Needed: a removable lid for the motor end of a robot's shoulder drum, 1,500 a year.

- The drum's end face is flat, 140 mm across outside, with a 130 mm opening.
- Three M3 threads, 7 mm deep, lie on a 126 mm circle, 120° apart, in bosses flush with that face.
- The motor ends 10 mm inside the face and is drawn out through the opening, so the lid comes off whole.
- It keeps out fingers and 1 mm wires (IP40), and carries no load beyond a knock.
- It must not overhang the drum, and matches the white painted casting.
- The arm carries this weight round at speed, so keep it light.

The drum's face is flat and the motor stays 10 mm behind it, so a plain disc does the job and needs no forming or mould. I laser-cut it from 2 mm 5052 sheet and paint it. It weighs π/4 × 13.6² × 0.2 × 2.68 = 78 g; the same disc in steel would weigh nearly three times that.

At 136 mm across it laps the 130 mm opening by 3 mm all round and stays 2 mm inside the drum's edge, so small errors of the casting don't show as an overhang. Three 3.4 mm holes on the 126 mm circle leave 3.3 mm of metal to the rim. An M3 × 8 button screw then has 6 mm in the thread.

The model, in CadQuery:

```python
"""Shoulder lid."""

import cadquery as cq

CLEAR = {2: 2.4, 2.5: 2.9, 3: 3.4, 4: 4.5, 5: 5.5, 6: 6.6}  # ISO 273
SHEET = 2
SHOULDER_LID_D, SHOULDER_LID_PCD, SHOULDER_LID_TURN = 136, 126, 90

result = (
    cq.Workplane("XY")
    .circle(SHOULDER_LID_D / 2)
    .polarArray(SHOULDER_LID_PCD / 2, SHOULDER_LID_TURN, 360, 3)
    .circle(CLEAR[3] / 2)
    .extrude(SHEET)
)
```
